The return spring of a motorcycle centre stand needs an upper anchor, 2,000 a year. It sits crosswise on the top edge of a 6 mm steel side plate, in a shallow round cradle cut for a 15 mm diameter.

Take the plate's inner face as datum. The bike's frame is on that side, so nothing may project past it. The spring's line meets the anchor 13.75 mm outward.

The spring ends in an open hook of 3.2 mm wire, 3.4 mm inside radius. It pulls 225 to 510 N, slopes about 10° outward, and swings round the anchor as the stand folds. The hook must not jump off on rough roads. Expect salt and mud, and allow 0.1 mm a side for a coating.

The hook needs a round neck to turn on and a head to keep it there, so this is a turned part: 15 mm S235 bar, 21 mm long, parted off, welded into the cradle with its end flush with the plate's inner face, then powder coated.

A round groove of 4.25 mm radius, centred 13.75 mm out, leaves a 6.5 mm neck. With 0.1 mm of coat a side it is 6.7 mm, just inside the hook's 6.8 mm. The groove is much wider than the wire, so the hook can tilt with the spring and slides back to the middle.

Outside the groove stands a 3 mm head at full diameter, chamfered 0.5 mm. Inside it, 3.5 mm of full bar remains before the plate for the weld. At 510 N, bending in the groove peaks near 25 MPa, so plain steel is enough.

CAD program (CadQuery, mm):

```python
"""Spring pin."""

import cadquery as cq

PIN_D = 15
PIN_LENGTH, PIN_HEAD, PIN_NECK, CHAMFER = 21, 3, 6.5, 0.5
GROOVE_R = (PIN_D - PIN_NECK) / 2
GROOVE_AT = PIN_LENGTH - PIN_HEAD - GROOVE_R

groove = (
    cq.Workplane("XZ")
    .moveTo(PIN_D / 2, GROOVE_AT)
    .circle(GROOVE_R)
    .revolve(360, (0, 0, 0), (0, 1, 0))
)

pin = (
    cq.Workplane("XY")
    .circle(PIN_D / 2)
    .extrude(PIN_LENGTH)
    .faces(">Z")
    .edges()
    .chamfer(CHAMFER)
    .cut(groove)
)

result = pin
```
